Eighteen slots in a motor's steel stack each need insulation between the steel and the enamelled wires, which run on 220 V from an inverter. A slot is 90 mm long and 4.3 mm wide at 21 mm from the motor's axis, widens by 10 degrees a side, and ends in a floor at 29.5 mm with 1.25 mm corner radii; its mouth, 2 mm wide between two steel lips, faces the axis. A separate film wedge, drawn in with the wires, closes the mouth and covers the lips from inside; its legs lap 3.5 mm down inside the lining. The wires bend round the stack's edges at both ends and are varnished in place afterwards. Every 0.1 mm of lining costs room for copper. The yearly need is 36,000, and the maker's forming rolls take metal only.

Film suits this job: it insulates in a thin layer and follows the slot. I use 0.35 mm polyester, creased from a slit reel into an endless channel and cut to length, so the part has one thickness and one section throughout.

The section is a U that lies on both flanks and the floor, with its outer corners at the slot's 1.25 mm radius. It stays open towards the axis, so the wires can be drawn in. That leaves the lips beside the mouth bare, and the wedge has to insulate them: no slot may go without one. At the narrow end the lining leaves about 3.6 mm of the 4.3 mm width, and the wedge's legs take their share of that.

The length is 96 mm. That puts 3 mm beyond the stack at each end, where the wires turn and would otherwise rub on the edge of the steel.

The part in FreeCAD (millimetres):

```python
"""Slot liner."""

from math import cos, radians, tan
import FreeCAD as App
import Part
from FreeCAD import Vector

ROTOR_D = 40
STACK_L = 90
SLOTS = 18
SLOT_TOP = 21
SLOT_FLOOR = 29.5
SLOT_W = 4.3
SLOT_R = 1.25
LINER_T = 0.35
OVERHANG = 3
LINER_L = STACK_L + 2 * OVERHANG


def slot_room(top, inset=0):
    """A stator slot between parallel teeth, from the radius top outward, less a lining."""
    side = radians(180 / SLOTS)
    edge = [(x, SLOT_W / 2 + (x - SLOT_TOP) * tan(side) - inset / cos(side)) for x in (SLOT_FLOOR - inset, top)]
    points = [Vector(x, y, 0) for x, y in edge] + [Vector(x, -y, 0) for x, y in edge[::-1]]
    slot = Part.Face(Part.makePolygon(points + points[:1])).extrude(Vector(0, 0, LINER_L))
    corners = [e for e in slot.Edges if e.BoundBox.ZLength > LINER_L / 2 and e.CenterOfMass.x > top + 1]
    return slot.makeFillet(SLOT_R - inset, corners)


liner = slot_room(SLOT_TOP).cut(slot_room(ROTOR_D / 2, LINER_T))

result = liner
Part.show(result)
```
